- Job: the tread by which a user pushes a target's two legs into the soil. It also ties the legs together.
- Datum: the midpoint between the legs, at tread height.
- Legs: upright 9.5 mm round bars of weldable structural steel, centres 127 mm to the left and right of the datum. The joint to them is permanent.
- Load: 800 N from a boot sole 100 mm wide, at mid-span. Under that load the legs hold back about 15 N m at each end.
- A spinning rotor passes 43 mm above the datum and needs 30 mm of free air.
- Wet soil and rain.
- 10,000 a year; cost matters more than looks.

This is a short beam. On free ends the boot would make 800 × (254/4 − 100/8) = 40.8 N m at mid-span; the legs take off 15, which leaves about 26. A 9.5 mm round bar has a section modulus of 84.8 mm³, so it sees 307 MPa. In S355 that holds, with little to spare. An 8 mm bar doesn't: even with the moment shared evenly between middle and ends, 20.4 N m on 50.3 mm³ is 406 MPa.

I use ribbed concrete bar, which is cheap and welds to the legs. Between its ribs the core is 9.1 mm and sees about 350 MPa, only just within yield. It is sawn square to 244.5 mm, the distance between the legs' inner sides, so it butts without any shaping. Its ribs stand 5 mm above the datum, which leaves the rotor 38 mm. Powder coat follows welding. A stamp, or the whole load on a heel edge, would bend it.

The model, in FreeCAD:

```python
"""Crossbar."""

import FreeCAD as App
import Part
from FreeCAD import Vector

BAR_D = 9.525
CORE_D, RIB_D = 9.1, 10
RIB_PITCH, RIB_W, RIB_SLANT = 7.3, 1.4, 30
SEAM_D, SEAM_W, SEAM_TURN = 9.7, 1.2, 25            # the two long ribs, turned off level: up at +Y, down at -Y
SPAN = 254                      # legs, centre to centre
CROSSBAR_L = SPAN - BAR_D

ORIGIN = Vector(0, 0, 0)
X, Y, Z = Vector(1, 0, 0), Vector(0, 1, 0), Vector(0, 0, 1)


def rebar(length):
    """Ribbed bar along X, centred on the origin."""
    count = int(length / RIB_PITCH) - 1
    first = (length - (count - 1) * RIB_PITCH) / 2

    # Built standing on Z, with the long ribs at -X and +X
    core = Part.makeCylinder(CORE_D / 2, length)
    seam = Part.makeCylinder(SEAM_W / 2, length, Vector(-(SEAM_D - SEAM_W) / 2, 0, 0))
    ribs = [seam, seam.rotated(ORIGIN, Z, 180)]
    for i in range(count):
        rib = Part.makeCylinder(RIB_D / 2, RIB_W, Vector(0, 0, -RIB_W / 2))
        rib = rib.rotated(ORIGIN, Y, RIB_SLANT)
        ribs.append(rib.translated(Vector(0, 0, first + i * RIB_PITCH)))
    bar = core.multiFuse(ribs).removeSplitter()

    # Laid down: Z to X, X to Y, Y to Z
    bar = bar.translated(Vector(0, 0, -length / 2))
    bar = bar.rotated(ORIGIN, Vector(1, 1, 1), 120)
    return bar.rotated(ORIGIN, X, SEAM_TURN)


result = rebar(CROSSBAR_L)
Part.show(result)
```
